- Closes the top of a sanding spindle and holds its rear bearing. One per machine, 200 machines a year.
- Datum: the spindle block's top face, heights upward.
- Block: 90 mm bore, four M5 threads on a 102 mm circle.
- Bearing 6003 (17 x 35 x 10 mm) at height 6 to 16. Its outer ring must slide as the shaft warms. A bowed spring washer above it needs 1.5 mm.
- A push-in end cover, 28 mm across and 7 mm high, shuts the bearing off from dust.
- Also to be carried, each 36 mm from the axis: an M12 x 1.5 gland for the motor lead, an M5 air fitting and an M5 earth screw.
- Shaft speed 6,000 rpm. A 60 N side force at the pad acts 213 mm beyond the front bearings, which are 180 mm from this one.

The rear bearing sees only 60 × 213 / 180 = 71 N, so aluminium carries it. What matters is that it runs true with the motor's bore. The cap is therefore turned, with a spigot of 89.96 mm that enters the block by 4 mm.

The bearing seat is 35.02 mm, a slight clearance, so the ring can slide. The seat runs up to a shoulder at height 17.5 mm, which leaves the spring its 1.5 mm above the bearing. Beyond it a 28 mm bore, 8 mm deep, takes the end cover.

A hub 46 mm across gives 5.5 mm of wall round the bearing. The flange is 112 mm across and 7 mm thick. With the spigot behind it there are 11 mm of metal where the gland goes, enough for its thread. The cap stays unpainted, so the earth screw finds bare metal.

CAD program (CadQuery, mm):

```python
"""Rear cap, with z up along the spindle's axis; the block's top face, height 0 in the brief, lies at z = -180."""

import cadquery as cq

FIT = 0.04
TIGHT = 0.02
CLEARANCE = {3: 3.4, 4: 4.5, 5: 5.5, 6: 6.6, 8: 9, 10: 11, 12: 13.5}
BLOCK_Z = (-180, -272)
STATOR_D = 90
CAP_D = 112
PRELOAD_GAP = 1.5
REAR_BEARING = (17, 35, 10)
REAR_Z = -174
END_COVER = (28, 7)

CAP_BOLTS = 102
REAR_TOP = REAR_Z + REAR_BEARING[2]
REAR_SEAT = REAR_BEARING[1] + TIGHT
CAP_TOP, SPRING_TOP = BLOCK_Z[0] + 7, REAR_TOP + PRELOAD_GAP
COVER_TOP = SPRING_TOP + END_COVER[1] + 1
REAR_CAP = [(REAR_SEAT, BLOCK_Z[0] - 4), (STATOR_D - FIT, BLOCK_Z[0] - 4), (STATOR_D - FIT, BLOCK_Z[0]), (CAP_D, BLOCK_Z[0]), (CAP_D, CAP_TOP),
            (46, CAP_TOP), (46, COVER_TOP), (END_COVER[0], COVER_TOP), (END_COVER[0], SPRING_TOP), (REAR_SEAT, SPRING_TOP)]
STATOR_LEAD, AIR_IN, HEAD_EARTH = (0, -36), (0, 36), (36, 0)
edge = 0.5


def outside_corner(e):
    """The turned edges at the cap's two ends, its rim and its bore."""
    r, z = e.radius(), e.Center().z
    return (r > CAP_D / 2 - 0.1 or r < END_COVER[0] / 2 + 0.1
            or z < BLOCK_Z[0] - 3.9 or z > COVER_TOP - 0.1)


part = (
    cq.Workplane("XZ")
    .polyline([(d / 2, z) for d, z in REAR_CAP])
    .close()
    .revolve(360, (0, 0, 0), (0, 1, 0))
    .edges("%CIRCLE")
    .filter(outside_corner)
    .chamfer(edge)
)

result = (
    part.copyWorkplane(cq.Workplane("XY", origin=(0, 0, CAP_TOP)))
    # screws
    .polarArray(CAP_BOLTS / 2, 45, 360, 4)
    .hole(CLEARANCE[5])
    # gland
    .pushPoints([STATOR_LEAD])
    .hole(12)
    # air inlet and earth stud
    .pushPoints([AIR_IN, HEAD_EARTH])
    .hole(5)
)
```
